A drone's centre frame is two flat plates, each 2 mm thick, that must be held 26 mm apart near their edges. At each of these places a 3.4 mm hole goes through both plates in line, and an M3 x 12 screw comes in from either side: the upper one also holds a cover and the lower one a pod, each with 3 mm of plastic under the screw head. Design the piece between the plates that receives both screws, tightened to 0.6 N·m, outdoors and in damp air; 480 are needed a year.

The piece sets the gap and gives two screws a thread, so a plain round post does it. I turn it from 6 mm 6061 bar, faced to 26 mm and anodised.

Each screw passes 3 mm of plastic and 2 mm of plate, which leaves 7 mm to engage. That is over twice the thread's diameter, good for aluminium. I tap 8 mm from each end, so the screw never bottoms before it clamps. The 2.5 mm tapping hole runs right through, so there is no blind bottom to collect chips.

At 0.6 N·m an M3 screw pulls about 0.6 / (0.2 x 0.003) = 1 kN. Around the plate's 3.4 mm hole the end face keeps 19 mm², so it presses at about 52 MPa, which both metals bear easily. The wall outside the thread is 1.5 mm.

CAD program (CadQuery, mm):

```python
"""Frame spacer."""

import cadquery as cq

PITCH = {2: 0.4, 2.5: 0.45, 3: 0.5, 4: 0.7, 6: 1, 8: 1.25}  # ISO 261, coarse
FRAME_GAP = 26
SPACER_D, SPACER_THREAD = 6, 8

spacer = (
    cq.Workplane("XY")
    .circle(SPACER_D / 2)
    .circle((3 - PITCH[3]) / 2)
    .extrude(FRAME_GAP)
)
thread = cq.Workplane("XY").circle(3 / 2).extrude(SPACER_THREAD)
spacer = spacer.cut(thread).cut(thread.translate((0, 0, FRAME_GAP - SPACER_THREAD)))

result = spacer
```
